We need the rotating output of a delta robot's platform. It carries the gripper below and is driven from above by a universal joint.

Heights are from the face the tool bolts to:
- tool interface ISO 9409-1-50-4-M6: 63 mm flange, four M6 on a 50 mm circle, a 6 mm pin, a 31.5 mm centring recess
- two angular contact bearings, 20 x 42 x 12 mm, back to back with a 7 mm spacer; the lower one starts at 14 mm
- a shaft nut, M20 x 1 and 6 mm thick, set with thread lock, preloads them from above
- the joint's hub starts at 52 mm, bore 16 mm, 16 mm deep, with a 5 mm key and a 4 mm cross pin at 60 mm

Peak torque is 20 N m. Gripper and load, swung at 25 m/s², bend the spindle with about 25 N m. It is wiped wet. Quantity: 40 a year.

Flange and shaft are one piece, turned from stainless 303. A separate flange would add a joint just where the 25 N m of bending is greatest, and another chance of run-out. At forty a year the extra chips are acceptable. 303 cuts well and stands wet wiping.

The flange is 13 mm thick, and its M6 threads run right through, outside the 4 mm deep recess. A 26 mm shoulder at 14 mm meets the lower bearing's inner ring and clears its outer one. The 20 mm journal is turned 0.01 mm over the bore; bending there gives 25,000 / 785 = 32 MPa.

At the top of the upper ring a 2 mm relief lets the M20 x 1 thread run out. The thread starts 0.5 mm above the upper ring, so the nut bears on the ring. The nut ends 1 mm under the joint's hub, which keeps it captive. That gap is still a whole turn of the thread, enough to lose the preload, so thread lock must hold the nut.

The 16 mm stub has a milled keyway and a cross hole for the pin.

The model, in CadQuery:

```python
"""Tool spindle."""

import cadquery as cq

SHAFT_PRESS = 0.01
PIN_PRESS = 0.02

PLATFORM_Z = 1160
LOWER_CROSS_Z = 1210
YOKE_L, YOKE_BORE, YOKE_SEAT = 34, 16, 16
KEY, KEY_L, KEY_DEEP = 5, 12, 3  # DIN 6885; the keys clock the forks, the clamp hubs carry the torque
KEY_AT = YOKE_L - YOKE_SEAT / 2  # from a cross
YOKE_PIN = 4
PLATFORM_T = 18
PLATFORM_DEEP = 22
TOOL_BORE = 20  # 7004, a pair, back to back
SEAT_L = PLATFORM_T / 2 + PLATFORM_DEEP
FLANGE_Z, FLANGE_D, FLANGE_T, FLANGE_RECESS, RECESS_L = 1124, 63, 13, 31.5, 4  # ISO 9409-1-50-4-M6
FLANGE_CIRCLE = 50

SPINDLE_SEAT, SPINDLE_CROSS = PLATFORM_Z - PLATFORM_DEEP - FLANGE_Z, LOWER_CROSS_Z - FLANGE_Z
SPINDLE_THREAD = (SPINDLE_SEAT + SEAT_L + 0.5, SPINDLE_CROSS - YOKE_L)
SPINDLE_RELIEF = (18.5, 2)


def keyway(d, z):
    """A key's seat on the +x side of a shaft, and the hole for the hub's pin across it."""
    key = cq.Workplane("YZ", origin=(d / 2 - KEY_DEEP, 0, z)).slot2D(KEY_L, KEY, 90).extrude(KEY)
    pin = cq.Workplane("XZ", origin=(0, 0, z)).circle(YOKE_PIN / 2).extrude(d / 2, both=True)
    return key.union(pin)


def spindle_blank():
    """From the face of its flange, which is one piece with it."""
    r, journal, stub, relief = FLANGE_D / 2, (TOOL_BORE + SHAFT_PRESS) / 2, YOKE_BORE / 2 - 0.01, SPINDLE_RELIEF[0] / 2
    start, end = SPINDLE_THREAD
    groove, tip = start - SPINDLE_RELIEF[1], end + YOKE_SEAT
    profile = [
        (0, RECESS_L), (FLANGE_RECESS / 2, RECESS_L), (FLANGE_RECESS / 2, 0),
        (r - 0.5, 0), (r, 0.5), (r, FLANGE_T), (13, FLANGE_T), (13, SPINDLE_SEAT),
        (journal, SPINDLE_SEAT), (journal, groove), (relief, groove), (relief, start),
        (TOOL_BORE / 2, start), (TOOL_BORE / 2, end - 0.6), (TOOL_BORE / 2 - 0.6, end),
        (stub, end), (stub, tip - 0.5), (stub - 0.5, tip), (0, tip),
    ]
    return cq.Workplane("XZ").polyline(profile).close().revolve(360, (0, 0, 0), (0, 1, 0))


flange_holes = (
    cq.Workplane("XY")
    .polarArray(FLANGE_CIRCLE / 2, 0, 360, 4)
    .circle(6 / 2)
    .extrude(FLANGE_T)
)
flange_pin = (
    cq.Workplane("XY")
    .polarArray(FLANGE_CIRCLE / 2, 45, 360, 1)
    .circle((6 - PIN_PRESS) / 2)
    .extrude(FLANGE_T)
)

spindle = (
    spindle_blank()
    .cut(keyway(YOKE_BORE, SPINDLE_CROSS - KEY_AT))
    .cut(flange_holes)
    .cut(flange_pin)
)

result = spindle
```
